- The bearing on which a drone's landing leg swings, by up to 30°, at a hard touch-down.
- Leg: aluminium plate 9.53 thick, with a reamed 11.00 hole.
- Pivot: a fixed steel shoulder screw, 7.98 diameter, through the hole's centre.
- On either side stands an aluminium cheek plate; the two are 10.48 apart, and the leg must not rub on them.
- Load: up to 1.5 kN across the pin at full stroke. Movement is slow and brief.
- Dust, rain and crop chemicals; nobody will grease it.
- Needed: 240 a year.

Slow swings under load, in dirt and without grease, suit a plain bronze bush better than a rolling bearing. Phosphor bronze also runs well on a steel pin.

The outside is 11.06, a 0.06 press in the leg's hole. Pressing closes the bore by about 0.04, so it is turned to 8.10 and ends near 8.06. That leaves 0.08 on the pin.

The length is 10.2. The bush stands 0.33 proud of the leg on each side, so bronze and not the leg's face meets the cheeks, with 0.28 of end play in all.

All edges are broken by 0.3, which helps it start into the hole. The bearing length is then 9.6, and 1,500 / (8 × 9.6) = 20 MPa, modest for bronze that moves this little. It is turned and bored from bar in one simple shape, with no coating.

The model, in build123d:

```python
"""Leg bush."""

from math import radians, tan
from build123d import *

PIVOT_D = 8
BUSH_D = 11
BUSH_L = 10.2
Z = Vector(0, 0, 1)
CUT = Mode.SUBTRACT


def at(origin, z=Z, x=None):
    return Plane(origin, x_dir=x, z_dir=z).location


def outline(*points, mode=Mode.ADD):
    area = sum(a[0] * b[1] - a[1] * b[0] for a, b in zip(points, points[1:] + points[:1]))
    Polygon(*(points if area > 0 else points[::-1]), align=None, mode=mode)


def spin(points):
    """Revolves a half section (r, z) about Z."""
    with BuildSketch(Plane.XZ, mode=Mode.PRIVATE) as half:
        outline(*points)
    revolve(Plane.XZ * half.sketch_local, Axis.Z)


def drill(holes):
    """Cuts each hole with its drill's point; a thread is drawn at its major diameter."""
    for hole in holes:
        r, point = (hole.ream or hole.d) / 2, hole.d / 2 / tan(radians(59))
        wall = [(hole.tap / 2, -0.01), (hole.tap / 2, hole.tap_depth), (r, hole.tap_depth)] if hole.tap else [(r, -0.01)]
        if hole.countersink:
            wall = [(hole.countersink / 2, -0.01), (r, hole.countersink / 2 - r)]
        half = Face(Wire.make_polygon([(x, 0, z) for x, z in ((0, -0.01), *wall, (r, hole.depth), (0, hole.depth + point))]))
        add(at(hole.at, hole.along) * Solid.revolve(half, 360, Axis.Z), mode=CUT)


def sleeve_section(d, bore, length, edge=0.3):
    """Half section of a plain sleeve with its edges broken."""
    r, b = d / 2, bore / 2
    return [(b + edge, 0), (r - edge, 0), (r, edge), (r, length - edge), (r - edge, length), (b + edge, length), (b, length - edge), (b, edge)]


BUSH_SECTION = sleeve_section(BUSH_D + 0.06, PIVOT_D + 0.1, BUSH_L)  # its bore closes by 0.04 as it is pressed in
section = BUSH_SECTION
holes = ()

with BuildPart() as piece:
    spin(section)
    drill(holes)

result = piece.part
```
